An infrared distance sensor in a floor robot's flank looks at the wall through a slot in the bumper. We need a window that closes this slot against dust, hides the sensor and lets its light through.

Datum: the robot's vertical axis, heights from the floor. The PC-ABS bumper's inner face has a radius of 172.5 mm at height 50 and leans inward by 0.6 degrees toward the top; it is smooth from height 25 to 70. At that face the slot is 17.6 mm wide and 33.6 high with round ends, centred at height 50. The sensor's two 5 mm lenses are at heights 42.5 and 57.5. Up to 2 mm inward of the face is free; the sensor comes that near when a knock pushes the bumper in.

The bumper meets furniture at 0.3 m/s, thousands of times. Yearly need: 300,000.

The window must pass infrared, look black and survive knocks. Dark infrared-grade PC does all three and can be welded to a PC-ABS bumper. It is injection-moulded between polished halves, because scratches or flow marks in front of the lenses would scatter the beam.

I put it behind the slot, so furniture touches the bumper and not the pane. It is 23 by 39 mm with round ends, which leaves a land of 2.7 mm all round for the weld.

A flat pane would be simpler to polish, but behind a 172.5 mm radius it would stand off by 11.5² / (2 × 172.5) = 0.38 mm in the middle, and the weld would gape at top and bottom. So the pane follows the bumper's curve and its lean. At 1.2 mm thick it leaves 0.8 mm of the free depth between itself and the sensor.

The part in CadQuery (millimetres):

```python
"""Side window."""

import math
import cadquery as cq

DRAFT = 0.6
BODY_R = 175
STRIP_Z = 19
SIDE_WINDOW = dict(z=50, wide=22, high=38)
FLANGE_TOP = 23.5


def wall_r(z):
    """Outer radius of the side wall, which leans in toward the top."""
    return BODY_R - (z - FLANGE_TOP) * math.tan(math.radians(DRAFT))


def pane(window):
    """A dark infrared pane that lies behind its slot. Origin on the body's axis at the height of the slot's middle, not on the floor; z outward, y up."""
    wide, high = window["wide"], window["high"]
    low, top = STRIP_Z, 71.8
    r_low, r_top = wall_r(low) - 2.2, wall_r(top) - 2.2
    shell = (
        cq.Workplane("XY")
        .polyline([
            (r_low - 1.2, low - window["z"]),
            (r_low, low - window["z"]),
            (r_top, top - window["z"]),
            (r_top - 1.2, top - window["z"]),
        ])
        .close()
        .revolve(360, (0, 0, 0), (0, 1, 0))
    )
    outline = (
        cq.Workplane("XY")
        .workplane(offset=150)
        .slot2D(high + 1, wide + 1, 90)
        .extrude(BODY_R - 150)
    )
    return shell.intersect(outline)


result = pane(SIDE_WINDOW)
```
